Design the block that carries the tool on a linear module and is also the nut of its drive screw. Heights are from the module's underside, widths from its middle.
- Screw: 12 mm, left hand, 10 mm lead, axis 23 mm high. 2.4 mm balls run two and a half turns at 6.16 mm radius.
- Ball return: a 3.7 mm tube, 11.6 mm high under the nut. Its legs lean 14.5° and meet the groove 12.5 mm either side of the nut's middle. It is in two halves, held up by a 14 x 20 mm clamp with M2.5 screws at ±7.3 mm.
- Guide: 3 mm balls at ±19.7 mm, 11.5 and 18 mm high, at 45°; they come back at ±13.7 mm.
- Rail: walls at ±20 mm, top 22 mm high, screw heads up to 7.3 mm high.
- Side seals: 1.5 mm thick, glued to the block from ±16.7 to ±22.5 mm, pressed 0.1 mm onto the rail's top.
- End caps: 3.97 mm sleeves with M2.5 screws, at ±10.2 mm, 14.75 mm high.
- Tool: four M5 screws, 30 x 23 mm.
- Loads: 294 N set 50 mm aside, 9 N m pitching, 7.5 N m yawing, 1,015 N thrust.

Loaded balls run on this block in five places, so it needs hard surfaces over a tough core. 16MnCr5 is milled, grooved on the lathe and case hardened to 60 HRC, 0.6 mm deep. The threads are masked from the carbon, or they would turn brittle right through. The nut is lapped first. Tracks and table are then ground from its axis, which keeps screw and guide parallel.

The length is 51 mm: 9 N m over two thirds of it is only about 265 N. The width of 38.8 mm leaves 0.6 mm to each rail wall, and the underside at 8 mm clears the screw heads by 0.7.

The table is 33 mm high. A shallow relief down its middle leaves two lands for the tool, and 2.2 mm of steel over the nut's groove.

Return holes are 3.3 mm for 3 mm balls. The tracks widen by 0.15 mm over the last 1.5 mm, so balls take up load gradually. The slot for the tube has rounded inner corners, because sharp ones could crack in the quench.

The part in build123d (millimetres):

```python
"""Carriage block."""

import math
from build123d import *

AXIS_Z = 23  # screw
SIDES = (-1, 1)
LEAD_IN = 0.5
PITCH = {2.5: 0.45, 3: 0.5, 4: 0.7, 5: 0.8}  # ISO 261 coarse
RAIL_H = 22
GUIDE_BALL = 3
RACE_R, CONTACT_ANGLE = 1.58, 45
ROW_Y, ROW_Z = 19.7, (11.5, 18)
ROW_MID = sum(ROW_Z) / 2
RACE_SHIFT = Vector(RACE_R - GUIDE_BALL / 2, 0).rotate(Axis.Z, CONTACT_ANGLE)
RAIL_TRACKS, BLOCK_TRACKS = ([(s * (ROW_Y + way * RACE_SHIFT.X), z + way * t * RACE_SHIFT.Y) for s in SIDES for t, z in zip(SIDES, ROW_Z)] for way in SIDES)
RAMP, RAMP_L = 0.15, 1.5  # the tracks widen at both ends of the block
TURN_R, RETURN_D, MOUTH_C = 3, 3.3, 0.2
RETURN_Y = ROW_Y - 2 * TURN_R
LEAD = 10
ARCH_R, ARCH_RISE, ARCH_SHIFT = 1.4, 0.15, 0.1  # gothic arch: each ball bears on four flanks at 48 degrees
BALL_PATH_R = 6.16
NUT_BORE, NUT_TURNS, NUT_X = 12.6, 2.5, -5
NUT_PATH_R = BALL_PATH_R - ARCH_RISE
LEAD_ANGLE = math.degrees(math.atan(LEAD / (2 * math.pi * BALL_PATH_R)))
BLOCK_L, BLOCK_W, BLOCK_Z0, BLOCK_TOP = 51, 38.8, 8, 33
TABLE_W, TABLE_Z, NECK_W = 37.4, 29, 36.6
TABLE_RELIEF_W, TABLE_RELIEF = 12, 0.4
TABLE_M, TABLE_PITCH, TABLE_DEPTH = 5, (30, 23), 8
SEAL_T, SEAL_Y, SEAL_Z = 1.5, (16.7, 22.5), RAIL_H - 0.1  # the side seals press on the rail's top
CAP_M = 2.5
CAP_DEPTH = 6
CAP_HOLES = [(s * 10.2, ROW_MID) for s in SIDES]
SLEEVE_IN = 2
SLEEVE_SEAT_D = 4
TUBE_D = 3.7
TUBE_Z = 11.6
TUBE_Y = BALL_PATH_R - 0.1  # the leg's outer wall carries on from the bottom of the nut's groove
TUBE_HOLE_D, TUBE_SEAT_D, TUBE_SLOT_W, TUBE_SLOT_R = 3.75, 4, 5, 0.5
TUBE_ROOMS = [(10.5, 15.3, 15), (14.4, 14.9, 17.3)]  # for the bends: from and to along the slot, and roof
CLAMP_SIZE = (14, 20)
CLAMP_R = 2.5
CLAMP_M = 2.5
CLAMP_Y = 7.3
CLAMP_DEPTH = 5
CLAMP_Z = TUBE_Z - TUBE_D / 2
CLAMP_GAP = 0.15  # to its pocket's floor, so that the clamp presses both halves of the tube into their seat
CLAMP_FLOOR = CLAMP_Z + CLAMP_GAP
MAX = (Align.CENTER, Align.CENTER, Align.MAX)


def facing(way, points):
    """Places on a face that looks that way."""
    return Locations(*[Plane(origin=p, z_dir=way) for p in points])


def end_face(x, way, holes):
    """Places (y, z) on a face across the rail."""
    return facing((way, 0, 0), [(x, y, z) for y, z in holes])


def hole(d, depth, lead_in=0):
    Cylinder(d / 2, depth, align=MAX, mode=Mode.SUBTRACT)
    if lead_in:
        Cone(d / 2, d / 2 + lead_in, lead_in, align=MAX, mode=Mode.SUBTRACT)


def drilled_depth(m, depth):
    return round(depth + 2 * PITCH[m], 1)


def tapped(m, depth):
    hole(m, depth)
    hole(m - PITCH[m], drilled_depth(m, depth))


def both_sides(half):
    """An outline from its half at +y, given from the bottom up."""
    return half + [(-y, z) for y, z in reversed(half)]


def ball_groove(radius, start, turns):
    """A left-hand groove about z, one solid a turn; it starts on +x."""
    with BuildPart() as turn:
        with BuildLine() as path:
            Helix(LEAD, LEAD, radius, lefthand=True)
        with BuildSketch(Plane.XZ):
            with Locations((radius, -ARCH_SHIFT)):
                Circle(ARCH_R)
            with Locations((radius, ARCH_SHIFT)):
                Circle(ARCH_R, mode=Mode.INTERSECT)
        sweep(path=path.line, is_frenet=True)
    return [Pos(0, 0, start + k * LEAD) * turn.part for k in range(turns)]


def track_ramps(x, way, tracks):
    """Widens the ball tracks toward an end face."""
    with end_face(x, way, tracks):
        Cone(RACE_R, RACE_R + RAMP, RAMP_L, align=MAX, mode=Mode.SUBTRACT)


def along_screw(x):
    """z along the screw's axis, x upward."""
    return Plane(origin=(x, 0, AXIS_Z), x_dir=(0, 0, 1), z_dir=(1, 0, 0)).location


LEG_WAY = Vector(0, 0, -1).rotate(Axis.Y, -LEAD_ANGLE)  # of the leg at +x, away from the nut's groove
LEG_END = Vector(NUT_TURNS * LEAD / 2, TUBE_Y, AXIS_Z)  # from the nut's middle
LEG_L = (TUBE_Z - AXIS_Z) / LEG_WAY.Z  # to the corner that the bend cuts
TUBE_CORNER = LEG_END + LEG_WAY * LEG_L
TUBE_WAY = Vector(TUBE_CORNER.X, TUBE_CORNER.Y).normalized()
TUBE_ANGLE, TUBE_RUN = math.degrees(math.atan2(TUBE_WAY.Y, TUBE_WAY.X)), math.hypot(TUBE_CORNER.X, TUBE_CORNER.Y)
LEG_PLANE = Plane(origin=LEG_END, x_dir=LEG_WAY.cross(Vector(0, 1, 0)), z_dir=-LEG_WAY)
TUBE_PLACES = [Location((NUT_X, 0, 0), turn) * LEG_PLANE.location for turn in (180, 0)]
CLAMP_HOLES = [(NUT_X, s * CLAMP_Y) for s in SIDES]
TABLE_HOLES = [(s * TABLE_PITCH[0] / 2, t * TABLE_PITCH[1] / 2) for s in SIDES for t in SIDES]
RETURN_HOLES = [(s * RETURN_Y, z) for s in SIDES for z in ROW_Z]
CLAMP_ROOM = 0.3


def tube_room(start, end, roof):
    """A length of the return tube's slot in the block's underside, with round corners for the quench."""
    with BuildPart() as room:
        with BuildSketch(Plane.XY.offset(BLOCK_Z0)):
            with Locations(Vector(NUT_X, 0) + TUBE_WAY * (start + end) / 2):
                SlotCenterToCenter(abs(end - start), TUBE_SLOT_W, rotation=TUBE_ANGLE)
        extrude(amount=roof - BLOCK_Z0)
        fillet(room.edges().group_by(Axis.Z)[-1], TUBE_SLOT_R)
    return room.part


c, low, neck, table = LEAD_IN, BLOCK_W / 2, NECK_W / 2, TABLE_W / 2
with BuildPart() as block:
    with BuildSketch(Plane.YZ):
        Polygon(*both_sides([(low - c, BLOCK_Z0), (low, BLOCK_Z0 + c), (low, SEAL_Z), (SEAL_Y[0], SEAL_Z), (SEAL_Y[0], SEAL_Z + SEAL_T), (neck, SEAL_Z + SEAL_T),
                             (neck, TABLE_Z), (table, TABLE_Z), (table, BLOCK_TOP - c), (table - c, BLOCK_TOP),
                             (TABLE_RELIEF_W / 2, BLOCK_TOP), (TABLE_RELIEF_W / 2, BLOCK_TOP - TABLE_RELIEF)]), align=None)
        with Locations(*BLOCK_TRACKS):
            Circle(RACE_R, mode=Mode.SUBTRACT)
        with Locations(*RETURN_HOLES):
            Circle(RETURN_D / 2, mode=Mode.SUBTRACT)
        with Locations((0, AXIS_Z)):
            Circle(NUT_BORE / 2, mode=Mode.SUBTRACT)
    extrude(amount=BLOCK_L / 2, both=True)
    add([along_screw(NUT_X) * turn for turn in ball_groove(NUT_PATH_R, -3 * LEAD, 7)], mode=Mode.SUBTRACT)
    with Locations(*[(x, y, BLOCK_TOP) for x, y in TABLE_HOLES]):
        tapped(TABLE_M, TABLE_DEPTH)
    for s in SIDES:
        track_ramps(s * BLOCK_L / 2, s, BLOCK_TRACKS)
        with end_face(s * BLOCK_L / 2, s, RETURN_HOLES):
            Cone(RETURN_D / 2, RETURN_D / 2 + MOUTH_C, MOUTH_C, align=MAX, mode=Mode.SUBTRACT)
        with end_face(s * BLOCK_L / 2, s, CAP_HOLES):
            tapped(CAP_M, CAP_DEPTH)
            hole(SLEEVE_SEAT_D, SLEEVE_IN, MOUTH_C)
    add(tube_room(-TUBE_RUN, TUBE_RUN, TUBE_Z), mode=Mode.SUBTRACT)
    with facing(TUBE_WAY, [(NUT_X, 0, CLAMP_Z + TUBE_D - TUBE_SEAT_D / 2)]):  # a round seat lines up the two halves
        Cylinder(TUBE_SEAT_D / 2, 2 * TUBE_ROOMS[0][0], mode=Mode.SUBTRACT)
    for start, end, roof in TUBE_ROOMS:
        add([tube_room(s * start, s * end, roof) for s in SIDES], mode=Mode.SUBTRACT)
    with Locations(*TUBE_PLACES):
        hole(TUBE_HOLE_D, 2 * LEG_L)
    with BuildSketch(Plane.XY.offset(BLOCK_Z0)):  # the clamp's pocket
        with Locations((NUT_X, 0)):
            RectangleRounded(CLAMP_SIZE[0] + 2 * CLAMP_ROOM, CLAMP_SIZE[1] + 2 * CLAMP_ROOM, CLAMP_R)
    extrude(amount=CLAMP_FLOOR - BLOCK_Z0, mode=Mode.SUBTRACT)
    with facing((0, 0, -1), [(x, y, CLAMP_FLOOR) for x, y in CLAMP_HOLES]):
        tapped(CLAMP_M, CLAMP_DEPTH)

result = block.part
```
